Design the wheel of a robot servo's third reduction. It is fixed on a steel pinion whose shoulder carries the wheel's underside; that shoulder is the datum. Above it the pinion's shank is 4.34 mm thick and 1.6 mm long, with a 0.1 mm chamfer at its end.

The driving pinion stands 9.2 mm away: 10 teeth, module 0.4, 25 degrees, shift +0.25, from -0.4 to 2.5 mm. The ratio is 3.6:1. A fixed boss, 4.2 mm across, comes down on the axis to 1.7 mm. Gears pass below at -0.4 mm, and a turning shaft 6.6 mm thick stands 11.0 mm away. Round that shaft a fixed bearing seat, 14.2 mm across, comes down to 2.5 mm and overhangs the wheel.

At stall the teeth carry 68 N and the joint with the pinion 0.49 N m. It turns at 150 rpm in grease. Plan for 50,000 a year.

The load wants a wide face, but the boss above leaves only 1.7 mm at the centre. So the wheel is 2.2 mm thick at the teeth, 0.3 mm short of the bearing seat, and has a dish, 4.9 mm across and 0.6 mm deep, that the boss enters with more than 0.3 mm of room all round. The dish's floor ends level with the shank.

It has 36 teeth, shifted in by 0.25 module to suit the pinion at 9.2 mm. The tip diameter is 15.0 mm, which passes the neighbouring shaft by 0.2 mm. Load over face and module is 68 / (2.2 x 0.4) = 77 MPa. With a form factor of about 0.35 for these teeth, the stress at the root is 77 / 0.35 = 220 MPa. Half-hard C360 yields at about 310 MPa, so this is high for brass but acceptable for short stalls.

The bore is 4.30 mm, 0.04 tight, because 0.49 N m passes through this press fit. The chamfers on the bore and the shank leave 1.4 mm of the shank's 1.6 mm to grip. At a friction of 0.1 the torque needs 2 x 490 / (0.1 x 3.14 x 4.34 x 4.34 x 1.4) = 118 MPa there, which about 0.012 mm of interference gives, so the fit holds. The wheel is turned from C360 bar, dished and hobbed.

CAD program (CadQuery, mm):

```python
"""Third wheel."""

import math
import cadquery as cq

WHEEL_BACKLASH = 0.04  # off each tooth: room for the scatter of the moulded centres
MODULE, COUNT, SHIFT, ANGLE = 0.4, 36, -0.25, 25  # pressure angle
EDGE = 0.1
WHEEL_3_FACE = 2.2
WHEEL_3_BORE = 4.3
DISH_D, DISH_DEPTH = 4.9, 0.6  # in wheel 3, for the top cover's boss

pressure = math.radians(ANGLE)
pitch = MODULE * COUNT / 2
base, root = pitch * math.cos(pressure), pitch - MODULE * (1.25 - SHIFT)
tip = MODULE * (COUNT / 2 + 1 + SHIFT)
end = tip + 0.1 * MODULE
thickness = MODULE * (math.pi / 2 + 2 * SHIFT * math.tan(pressure)) - WHEEL_BACKLASH


def flank(radius, side):
    roll = math.acos(min(base / radius, 1))
    angle = math.pi / COUNT - thickness / (2 * pitch) - (math.tan(pressure) - pressure) + (math.tan(roll) - roll)
    return radius * math.cos(angle), side * radius * math.sin(angle)


def ring(inner, outer, height):
    """Half section of a ring with broken edges."""
    return [(inner + EDGE, 0), (outer - EDGE, 0), (outer, EDGE), (outer, height - EDGE),
            (outer - EDGE, height), (inner + EDGE, height), (inner, height - EDGE), (inner, EDGE)]


# The involute gaps, with a tooth on +x
radii = [root + (end - root) * k / 4 for k in range(5)]
gap = (
    cq.Workplane("XY")
    .moveTo(*flank(root, 1))
    .spline([flank(r, 1) for r in radii[1:]], includeCurrent=True)
    .lineTo(end + MODULE, 0)
    .lineTo(*flank(end, -1))
    .spline([flank(r, -1) for r in radii[-2::-1]], includeCurrent=True)
    .close()
    .extrude(WHEEL_3_FACE)
    .val()
)
gaps = (
    cq.Workplane("XY")
    .polarArray(0, 180 / COUNT, 360, COUNT)
    .eachpoint(lambda loc: gap.moved(loc))
)

wheel = (
    cq.Workplane("XZ")
    .polyline(ring(WHEEL_3_BORE / 2, tip, WHEEL_3_FACE))
    .close()
    .revolve(360, (0, 0, 0), (0, 1, 0))
    .cut(gaps)
    .faces(">Z")
    .workplane(origin=(0, 0, 0))
    .hole(DISH_D, DISH_DEPTH)
)

result = wheel
```
